Pressing this button steps the display of a small power meter to its next screen. Heights are from the inside of the meter's face, positive outwards.

- The face is 2 mm thick. Its opening is 9.6 × 13.6 mm with corners of radius 2.2.
- Behind it, on the same centre, stands a tactile switch. Its plunger is 3.5 mm across, its top is at -1.4 mm, and it works with 3.5 N over 0.25 mm and springs back by itself.
- At rest the button must not preload the switch.
- It must stay above the face when fully pressed, and must not fall out when the meter is carried face down.
- It is laid in from behind, before the circuit board.
- Indoors, dry; 20,000 a year.

The switch supplies the spring and the click, so the button only has to transmit a short push. It is one small moulding in PC-ABS V0.

The cap is 9.2 × 13.2 mm, with 0.2 play all round. It stands 1.2 mm above the face. The stroke is 0.4 idle plus 0.25 of switch travel, so 0.55 still stands proud when it is fully pressed.

At the two short ends a flange 1.2 mm thick reaches about 1 mm behind the face. It stops the button at rest and keeps it from falling out.

The middle is cored to leave a top 1.8 thick, so that the visible face does not sink. A stem stands in the coring and ends at -1.0 mm. It is a cross of two ribs, each 1 mm thick and 2.4 mm wide. A solid stem of 2.4 mm would be thicker than the top, and the face would sink over it.

The stem leaves a 0.4 mm gap to the plunger. The height of such a switch varies by about ±0.2 mm and the mouldings add about ±0.1, so the gap lies between 0.1 and 0.7 mm and no switch is preloaded. With a gap of only 0.1, some would be preloaded by up to 0.2 mm. The longest stroke is 0.4 + 0.3 + 0.25 = 0.95 mm, which leaves 0.25 proud; that is why the cap stands as high as 1.2 mm.

CAD program (CadQuery, mm):

```python
"""Key. z = 0 is the inside of the meter's face, which stops the flange."""

import cadquery as cq

FACE_T = 2
METER_H = 19
KEY = (9.2, 13.2, 2)
KEY_PROUD = 1.2
KEY_FLANGE = 1.2
KEY_TOP = 1.8
KEY_GAP = 0.4  # the switch and the mouldings vary by 0.3 together
STEM_RIB = (2.4, 1)  # thinner than the top, so that the face does not sink
PCB_T = 1.6
CONTROL_Z = 1
CONTROL_TOP = CONTROL_Z + PCB_T
SWITCH_H = 13


def level(z):
    return cq.Workplane("XY", origin=(0, 0, z))


reach = METER_H - FACE_T - CONTROL_TOP - SWITCH_H - KEY_GAP
roof = FACE_T + KEY_PROUD - KEY_TOP  # where the coring ends
key = (
    level(0)
    .rect(KEY[0], KEY[1])
    .extrude(FACE_T + KEY_PROUD)
    .edges("|Z")
    .fillet(KEY[2])
    .faces(">Z")
    .edges()
    .fillet(0.5)
)

# flange, coring and stem
flange = (
    level(-KEY_FLANGE)
    .rect(KEY[0], KEY[1] + 2 * KEY_FLANGE)
    .extrude(KEY_FLANGE)
    .edges("|Z")
    .fillet(KEY[2])
)
coring = (
    level(-KEY_FLANGE)
    .rect(KEY[0] - 2.4, KEY[1] - 2.4)
    .extrude(KEY_FLANGE + roof)
    .edges("|Z")
    .fillet(1)
)
stem = (
    level(roof)
    .rect(STEM_RIB[0], STEM_RIB[1])
    .extrude(-(roof + reach))
    .union(level(roof).rect(STEM_RIB[1], STEM_RIB[0]).extrude(-(roof + reach)))
)

result = key.union(flange).cut(coring).union(stem)
```
